A pallet truck's lift cylinder pushes its fork frame up through a pair of these lugs.

- Datum: floor, and y rearward from the steering axis; forks lowered.
- Pin: 20 mm, across the truck, at y 160, z 630. The lugs stand 30 apart, inner face to inner face, around the piston rod's head.
- They project forward from the fork frame's upright plate, whose front face is at y 229.
- The cylinder stands on y 160: 65 mm in diameter, its top at z 605. It stays down while the lugs rise 120.
- Above, a fixed slot ends at z 774, and the raised lugs must pass under it.
- Load: up to 21.6 kN upward, at the relief valve's setting, shared by two lugs.
- Indoor use. 600 lugs a year.

Each lug takes 10.8 kN at a pin 69 mm ahead of the plate that it hangs on. It has to reach over the cylinder's top and then widen downward behind it.

I cut it by laser from 9.53 mm S355. The arm is 42 deep round the pin, with its underside at z 609, 4 mm above the cylinder. Raised, its top reaches 771, 3 mm under a slot that ends at z 774. That clears, but it is a finger trap: a hand can reach the slot from above, through the 25 mm gap ahead of the plate, and a finger needs 25 mm there too. I can't take the missing 22 mm off the lug: its worst section would be 23 deep instead of 45, with some 385 MPa, and S355 yields at 355. So I ask the designers of the pieces around it for the room. The slot is to go up by 22 mm, to z 796. Its own plate ends at z 786 and would fall into two halves, so that plate needs a tongue over the slot, 120 wide and up to z 816. The back wall of the mast's foot is to be cut out round the tongue. The 3 mm sheet under that wall is to be cut away over the same width, forward to its hand hole at y 190, or it would stay only 15 mm above the raised lugs. The fork frame's plate, which ends at z 785, is to grow by 22 mm too, so that it still covers the slot with the forks down. Until these four pieces are changed the trap is there, and no lugs are to be made. Behind the cylinder the edge turns down at y 193.5, with an R10 fillet in the knee. The worst bending is in that fillet: about 10.8 kN x 30 mm on a section 45 deep, or some 100 MPa.

The foot runs down to z 440, which gives 211 mm of weld against the plate to carry the 0.75 kN m. The pin hole is reamed through both lugs after welding, so that the pair lines up.

The part in build123d (millimetres):

```python
"""Head lug."""

from math import acos, atan2, cos, degrees, dist, radians, sin
from build123d import *

T10 = 9.53
REAR = 204
LIDAR_TOP = 1800
APRON_Y = REAR + 25  # the finger gap of ISO 13854
PIN_D = 20
CYLINDER_HEAD = (160, 630)
BARREL_D = 65


def polar(radius, angle, centre=(0, 0)):
    return (centre[0] + radius * cos(radians(angle)), centre[1] + radius * sin(radians(angle)))


def lobes(circles, plane=Plane.YZ):
    """The taut outline round circles (u, v, radius) and points (u, v), taken counter-clockwise."""
    circles = [(*c, 0)[:3] for c in circles]
    runs = []
    for a, b in zip(circles, circles[1:] + circles[:1]):
        normal = degrees(atan2(b[1] - a[1], b[0] - a[0]) - acos((a[2] - b[2]) / dist(a[:2], b[:2])))
        runs.append((polar(a[2], normal, a), polar(b[2], normal, b), normal))
    with BuildSketch(plane) as sketch:
        with BuildLine():
            for c, before, after in zip(circles, runs[-1:] + runs, runs):
                if c[2]:
                    ThreePointArc(before[1], polar(c[2], before[2] + (after[2] - before[2]) % 360 / 2, c), after[0])
                Line(after[0], after[1])
        make_face()
    return sketch.sketch.face()


def holes(plane, spots, diameter, depth=None):
    """Holes into the piece being built: right through, or so deep under the plane."""
    with Locations(plane), Locations(*spots):
        if depth:
            Cylinder(diameter / 2, depth, align=(Align.CENTER, Align.CENTER, Align.MAX), mode=Mode.SUBTRACT)
        else:
            Hole(diameter / 2, LIDAR_TOP)


y, z = CYLINDER_HEAD
with BuildPart() as lug:  # raised, its top is at z 771; the slot over it must end a finger's gap higher, at 796
    knee, foot = (y + BARREL_D / 2 + 1, z - 21), z - 190
    extrude(lobes([(APRON_Y, foot), (APRON_Y, z + 21), (y, z, 21), knee, (knee[0], z - 110), (APRON_Y - 8, foot)]), T10 / 2, both=True)
    fillet(lug.edges().filter_by(Axis.X).sort_by_distance((0, *knee))[0], 10)
    holes(Plane.YZ, [CYLINDER_HEAD], PIN_D)

result = lug.part
```
